- Rear half of the shell round a drone's tilting cameras; it comes off for service, once the ball is out of its yoke.
- Datum: the ball's centre. The seam is the upright plane across it.
- Front half: 129 mm outside diameter, 2 mm wall, side flats 54 mm from the centre. Its four 9 mm screw bosses end at the seam, 28 mm to each side and 48 mm above and below, with holes for 2.9 mm self-tapping screws.
- On the seam, a motor of 35 mm diameter enters through the left flat, and a 19 mm pin through the right.
- Contents reach 62 mm from the centre at the rear, less than 56 mm near the seam.
- A yoke passes 55 mm to each side and 66 mm behind. In it the ball tilts from 30 degrees up to straight down.
- Rain from all sides; vibration; no load but its own weight.
- 30 a year.

Between contents at 62 mm and a yoke at 66 mm there is room for a thin wall only. I continue the front's sphere: 64.5 mm radius with a 2 mm wall leaves 0.5 mm inside and 1.5 mm outside.

The joint has to keep rain out without a gasket. A lip, 1.4 mm thick and 2.5 mm long, reaches into the front half with 0.5 mm of play to its wall, and as much to the front's bosses. A lip of 1.7 mm would leave only 0.2 mm to the bosses, too little between two sintered and painted parts. Behind the seam the wall grows to 3.9 mm for 3 mm, to carry that lip. The side flats stay free of it, because motor and pin pass there, through half openings of 37 and 22 mm.

Four 9 mm bosses meet those in front. Screw heads sit 4 mm behind the seam, at the bottom of 6.2 mm wells that open at the back, so short screws do and a driver reaches them from behind.

The lip alone doesn't keep the rain out. On the flats the halves only butt. When the cameras look down, the lip points down too and leads water from the seam inside, and the wells fill and can leak past the screws. So at each assembly the whole seam and the seats of the screw heads get a bead of neutral silicone, which is cut for service. On the seam it is wiped flush, because the yoke passes the flats at only 1 mm. The gaps round the motor, 1 mm, and round the pin, 1.5 mm, must stay open for the tilt. What comes in there has to get out: this half has a 4 mm drain at the bottom, 8 mm behind the seam, where the thicker wall doesn't dam it. For when the cameras look down, I ask the front half's designer for another of 4 mm, low at its front. Of the gimbal's designer I ask a protective lacquer on the boards inside, with their sockets left bare.

Lip, wells and sphere in one piece would need a costly mould; for thirty a year it is sintered in PA12 and painted.

The model, in build123d:

```python
"""Ball rear."""

from collections import namedtuple
from functools import cache
from build123d import *

PLAY = 0.5  # wherever a sintered piece takes another in
PITCH = {2.5: 0.45, 3: 0.5, 4: 0.7, 5: 0.8, 6: 1}
WALL = 2
BALL_D = 129
BALL_FLAT = 54
BALL_FACE = 46
BALL_SCREWS = [(x, z) for x in (-28, 28) for z in (-48, 48)]
GIMBAL_D = 35
LOW, HIGH = (Align.CENTER, Align.CENTER, Align.MIN), (Align.CENTER, Align.CENTER, Align.MAX)
DOWN = (0, 0, -1)
RIGHT = (1, 0, 0)
LEFT = (-1, 0, 0)
FORE = (0, 1, 0)
AFT = (0, -1, 0)
Bore = namedtuple("Bore", "at out d depth kind", defaults=["drill"])


def facing(point, out, along=None):
    return Location(Plane(tuple(point), x_dir=along, z_dir=tuple(out)))


def cut(bores):
    """Sinks holes into the part that is being built. A blind thread is drilled three pitches deeper."""
    for bore in bores:
        with Locations(facing(bore.at, bore.out)):
            Cylinder(bore.d / 2, bore.depth, align=HIGH, mode=Mode.SUBTRACT)
            if bore.kind == "blind tap":
                Cylinder((bore.d - PITCH[bore.d]) / 2, bore.depth + 3 * PITCH[bore.d], align=HIGH, mode=Mode.SUBTRACT)


def peg(point, out, d, length, tip=0):
    """Adds a round boss, with a chamfered tip if it enters a bore."""
    with Locations(facing(point, out)):
        Cylinder(d / 2, length - tip, align=LOW)
        if tip:
            with Locations((0, 0, length - tip)):
                Cone(d / 2, d / 2 - tip, tip, align=LOW)


def block(xs, ys, zs, mode=Mode.ADD):
    with Locations((min(xs), min(ys), min(zs))):
        Box(abs(xs[1] - xs[0]), abs(ys[1] - ys[0]), abs(zs[1] - zs[0]), align=(Align.MIN,) * 3, mode=mode)


@cache
def ball(inset=0):
    with BuildPart() as part:
        Sphere(BALL_D / 2 - inset, rotation=(90, 0, 0))
        block((inset - BALL_FLAT, BALL_FLAT - inset), (-BALL_D, BALL_FACE - inset), (-BALL_D, BALL_D), Mode.INTERSECT)
    return part.part


def ball_half(side):
    """The ball's wall and screw bosses, ahead of the seam (1) or behind it (-1)."""
    with BuildPart() as bosses:
        for x, z in BALL_SCREWS:
            peg((x, 0, z), (0, side, 0), 9, BALL_D / 2)
        add(ball(1), mode=Mode.INTERSECT)
    with BuildPart() as part:
        add(ball())
        add(ball(WALL), mode=Mode.SUBTRACT)
        block((-BALL_D, BALL_D), (0, side * BALL_D), (-BALL_D, BALL_D), Mode.INTERSECT)
        add(bosses.part)
        cut([Bore((-BALL_FLAT, 0, 0), LEFT, GIMBAL_D + 2, WALL), Bore((BALL_FLAT, 0, 0), RIGHT, 22, WALL)])
    return part.part


def seam_ring(outer):
    with BuildSketch(Plane.XZ) as sketch:
        Circle(BALL_D / 2 - outer)
        Circle(BALL_D / 2 - 3.9, mode=Mode.SUBTRACT)  # passes the front's bosses at 0.5
        Rectangle(2 * BALL_FLAT - 10, BALL_D, mode=Mode.INTERSECT)
    return sketch.sketch

with BuildPart() as part:
    add(ball_half(-1))
    extrude(seam_ring(1), amount=3, dir=AFT)
    extrude(seam_ring(WALL + PLAY), amount=2.5, dir=FORE)  # lip inside the front shell; silicone seals the seam and the screw heads' seats
    for x, z in BALL_SCREWS:
        cut([Bore((x, 0, z), FORE, 3.2, 4), Bore((x, -4, z), FORE, 6.2, BALL_D / 2)])
    cut([Bore((0, -8, -BALL_D / 2), DOWN, 4, 2 * WALL)])  # drain

result = part.part
```
